Design the lid for a clear 96-well culture plate: it must let gas in, keep dust out, slow drying (worst in the corner wells), stop condensation running between wells, fit one way round and lift with under 0.5 N. From the plate's rim and centre, the body is 123.4 x 81.2 mm at the rim and widens 1 degree downward to a shoulder at -8.25, with both right corners cut 6.3 mm at 45 degrees and lugs 0.2 mm proud on each wall; the rim is 1 mm wide, a deck lies at -0.8 inside it, and the 12 x 8 well mouths, 8.2 mm outside at 9 mm pitch, are level with the rim. Nine filled plates (7.5 N) may stand on top, on seats 0.9 mm above the foot of a skirt 124.76 x 82.2 mm inside and reaching at least 2.4 mm in from it; 5 million a year.

Weight alone can hold this lid: about 20 g of clear polystyrene lifts with 0.2 N, and without catches it moulds in a plain two-plate tool. The skirt reaches 6.5 mm below the rim with a gap of 0.47 mm a side, and its cut corners follow the plate's, so a turned lid stands high.

Air must dip under a rib that ends 0.3 mm above the deck. At the corners the rib reaches the deck and shuts the path to the wells that dry first; eight pads beside them rest on the rim. A ring over each well, 0.7 mm clear, holds its condensation.

The cover is 1.5 mm thick. Its top is raised 1.1 mm and measures 123.8 x 81.6 mm, so the next skirt drops round it and the seats bear on it. That step would leave only 0.4 mm between cover and skirt, so the inside corner has a 1.5 mm radius.

CAD program (FreeCAD, mm):

```python
"""Lid, at the height at which it lies on the plate: z = 0 is the plate's foot, and the plate's rim is at z = 14.35."""

import math
import FreeCAD as App
import Part
from FreeCAD import Vector

EDGE_R = 0.3
BLEND_R = 0.6
LEAD_IN = 0.5
DRAFT = 1                           # walls
RIDGE_DRAFT = 5                     # baffle, pads and rings
PLATE_H = 14.35
TOP_L, TOP_W, TOP_R = 123.4, 81.2, 1.2
KEY = 6.3
RIM_H = 0.8
COLUMNS, ROWS, PITCH = 12, 8, 9
WELL_OD = 8.2
LID_PLAY, LID_DROP = 0.45, 6.5      # play a side; skirt below the plate's rim
COVER, LID_WALL, COVE_R = 1.5, 1, 1.5       # cover, skirt and the radius between them
HEADROOM, RING_H, VENT = 1, 0.3, 0.3        # ceiling over the rim; rings under it; air gap under the baffle
RIDGE_W = 0.7                       # width of rings and pads
STACK_H, STACK_GROW = 1.1, 0.2      # raised top that enters the next plate: height; size over the upper body
BAFFLE_W, BAFFLE_INSET = 0.9, 2.3   # labyrinth rib, inside the plate's edge
FOOT_L, PAD_FROM_CORNER = 16, 11    # the baffle's corner feet; pads on the plate's rim
DECK_Z = PLATE_H - RIM_H
CEILING_Z = PLATE_H + HEADROOM
LID_TOP_Z = CEILING_Z + COVER
LID_EDGE_Z = PLATE_H - LID_DROP


def lean(height, angle=DRAFT):
    """How far a drafted wall moves in over a height."""
    return height * math.tan(math.radians(angle))


LID_INSIDE = LID_PLAY + lean(CEILING_Z - LID_EDGE_Z)


def keyed(grow, z, inset=0):
    """Outline of the upper body grown on every side, at height z, its walls moved in by inset."""
    x, y = TOP_L / 2 + grow, TOP_W / 2 + grow
    key = KEY + grow * (2 - math.sqrt(2))
    r = max(TOP_R + grow, BLEND_R)
    key_r = key + r * math.tan(math.radians(22.5))
    # Centre of each corner's arc, with its start and end angles
    corners = [
        (x - r, key_r - y, 315, 360),
        (x - r, y - key_r, 0, 45),
        (x - key_r, y - r, 45, 90),
        (r - x, y - r, 90, 180),
        (r - x, r - y, 180, 270),
        (x - key_r, r - y, 270, 315),
    ]
    arcs = [Part.makeCircle(r - inset, Vector(cx, cy, z), Vector(0, 0, 1), start, end)
            for cx, cy, start, end in corners]
    edges = []
    for arc, following in zip(arcs, arcs[1:] + arcs[:1]):
        edges.append(arc)
        edges.append(Part.makeLine(arc.valueAt(arc.LastParameter),
                                   following.valueAt(following.FirstParameter)))
    return Part.Wire(edges)


def drafted(grow, root_z, tip_z, angle=DRAFT, radius=0):
    """A keyed outline extruded up or down, narrowing from its root to its tip, whose edge may be rounded."""
    inset = lean(abs(tip_z - root_z), angle)
    prism = Part.makeLoft([keyed(grow, root_z), keyed(grow, tip_z, inset)], True, True)
    if radius:
        prism = prism.makeFillet(radius, [e for e in prism.Edges if abs(e.CenterOfMass.z - tip_z) < radius])
    return prism


def inner_edges(part, z):
    """The inner outline of the flat, ring-shaped face at height z."""
    face = [f for f in part.Faces if abs(f.CenterOfMass.z - z) < 1e-4][0]
    return min(face.Wires, key=lambda w: w.BoundBox.DiagonalLength).Edges


def rectangle(length, width, z):
    """A centred rectangle at height z."""
    x, y = length / 2, width / 2
    return Part.makePolygon([Vector(-x, -y, z), Vector(x, -y, z), Vector(x, y, z),
                             Vector(-x, y, z), Vector(-x, -y, z)])


# Cover with its raised top: the seats of the next plate stand on it, and its skirt hangs round it
lid = drafted(LID_INSIDE + LID_WALL, LID_EDGE_Z, LID_TOP_Z - STACK_H, radius=EDGE_R)
lid = lid.fuse(drafted(STACK_GROW, LID_TOP_Z - STACK_H, LID_TOP_Z)).removeSplitter()
lid = lid.makeFillet(EDGE_R, inner_edges(lid, LID_TOP_Z - STACK_H))
lid = lid.makeChamfer(LEAD_IN, [e for e in lid.Edges if e.CenterOfMass.z > LID_TOP_Z - 0.01])

# Skirt, with a lead-in at its mouth
lid = lid.cut(drafted(LID_INSIDE, LID_EDGE_Z, CEILING_Z, radius=COVE_R))
lid = lid.makeChamfer(LEAD_IN, inner_edges(lid, LID_EDGE_Z))

# Labyrinth baffle: its corners stand on the deck, and air passes under its sides
baffle = drafted(-BAFFLE_INSET, CEILING_Z, DECK_Z, RIDGE_DRAFT)
baffle = baffle.cut(drafted(-BAFFLE_INSET - BAFFLE_W, CEILING_Z, DECK_Z, -RIDGE_DRAFT))
for length, width in ((TOP_L - 2 * FOOT_L, TOP_W), (TOP_L, TOP_W - 2 * FOOT_L)):
    baffle = baffle.cut(Part.makeBox(length, width, 2 * VENT, Vector(-length / 2, -width / 2, DECK_Z - VENT)))

# Pads from skirt to baffle, two at each corner
pad_in = BAFFLE_INSET - LID_PLAY
pad_l = BAFFLE_INSET + LID_PLAY + BAFFLE_W
pad_lean = lean(CEILING_Z - PLATE_H, RIDGE_DRAFT)
pad = Part.makeLoft([rectangle(RIDGE_W, pad_l, CEILING_Z),
                     rectangle(RIDGE_W - 2 * pad_lean, pad_l - 2 * pad_lean, PLATE_H)], True, True)
turned_pad = pad.rotated(Vector(0, 0, 0), Vector(0, 0, 1), 90)
pads = []
for i in (-1, 1):
    for j in (-1, 1):
        pads.append(pad.translated(Vector(i * (TOP_L / 2 - PAD_FROM_CORNER), j * (TOP_W - pad_in) / 2, 0)))
        pads.append(turned_pad.translated(Vector(i * (TOP_L - pad_in) / 2, j * (TOP_W / 2 - PAD_FROM_CORNER), 0)))

# A condensation ring over each well
ring_lean = lean(RING_H, RIDGE_DRAFT)
ring_root, down = Vector(0, 0, CEILING_Z), Vector(0, 0, -1)
ring_r = WELL_OD / 2 - RIDGE_W
ring = Part.makeCone(WELL_OD / 2, WELL_OD / 2 - ring_lean, RING_H, ring_root, down)
ring = ring.cut(Part.makeCone(ring_r, ring_r + ring_lean, RING_H, ring_root, down))
rings = [ring.translated(Vector((i - (COLUMNS - 1) / 2) * PITCH, (j - (ROWS - 1) / 2) * PITCH, 0))
         for i in range(COLUMNS) for j in range(ROWS)]

lid = lid.fuse(baffle).removeSplitter()
lid = lid.multiFuse(pads).removeSplitter()
result = lid.multiFuse(rings).removeSplitter()
Part.show(result)
```
